A forklift's fork frame tilts about a hard-chromed steel rod, 69.96 mm in diameter, that turns in two side plates. Each plate needs a plain bearing: 80 a year.

The datum is the plate's outer face.
- The plate is 19 mm thick and bored 80 mm.
- A 4 mm grease drilling comes down into the bore from above, 9.5 mm in from the datum.
- Outside, a sliding bush on the same rod comes up to 4 mm from the datum at the end of its travel and should meet the bearing there, not the plate.
- Inside, a link turns with the rod 0.8 mm from the plate.

With the rated load shifted to one side, one bearing carries about 46 kN. The rod swings only 8° in all, at 2° a second. Rain and dust get in, and the fitter greases it by hand.

The load is high and the movement slow and short, which suits greased phosphor bronze. The bush is turned from hollow bar.

It presses in at 80.1 mm and is 19 mm long, so nothing stands out towards the link. The bore is turned to 70.15 mm. Pressing closes it by about 0.09 mm, which leaves 0.1 mm on the rod.

A 90 mm flange, 4 mm thick, stops the bush being pushed through the plate and is the face that the sliding bush meets.

An 8° swing won't spread grease from one hole. A ring groove 5 mm wide and 1 mm deep therefore runs round the bore at 9.5 mm, fed by a 4 mm cross hole in line with the plate's drilling. With groove and chamfer taken off, 13.2 mm of length bears inside the plate: 46 kN/(70 × 13.2) = 50 MPa.

The part in FreeCAD (millimetres):

```python
"""Rod bush."""

import FreeCAD as App
import Part
from FreeCAD import Vector

GREASE_D, GREASE_GROOVE, GREASE_DEPTH = 4, 5, 1  # drilling and ring groove of a greased bush
ROD_D = 70
BUSH_D = 80
BUSH_FLANGE = 4
UP = Vector(0, 0, 1)
FAR = Vector(0, 1, 0)


def turned(*corners):
    """Revolves a half section about z. Corners are (diameter, z) or (diameter, z, chamfer)."""
    points = [Vector(c[0] / 2, 0, c[1]) for c in corners]
    outline = []
    for i, corner in enumerate(corners):
        point = points[i]
        if len(corner) > 2:
            for neighbour in (points[i - 1], points[(i + 1) % len(points)]):
                outline.append(point + (neighbour - point).normalize() * corner[2])
        else:
            outline.append(point)
    section = Part.Face(Part.makePolygon(outline + outline[:1]))
    return section.revolve(Vector(0, 0, 0), UP, 360)


def grease_groove(bore, z):
    """A ring groove in a bush, fed by a cross hole along y."""
    groove = Part.makeCylinder(bore / 2 + GREASE_DEPTH, GREASE_GROOVE, Vector(0, 0, z - GREASE_GROOVE / 2))
    hole = Part.makeCylinder(GREASE_D / 2, 2 * bore, Vector(0, -bore, z), FAR)
    return groove.fuse(hole)


BUSH_BORE, BUSH_SEAT, BUSH_RIM = ROD_D + 0.15, BUSH_D + 0.1, BUSH_D + 10  # pressing closes the bore by 0.09

bush = turned((BUSH_BORE, -19, 0.8), (BUSH_SEAT, -19, 0.8), (BUSH_SEAT, 0), (BUSH_RIM, 0), (BUSH_RIM, BUSH_FLANGE, 0.5), (BUSH_BORE, BUSH_FLANGE, 0.8))

result = bush.cut(grease_groove(BUSH_BORE, -9.5))
Part.show(result)
```
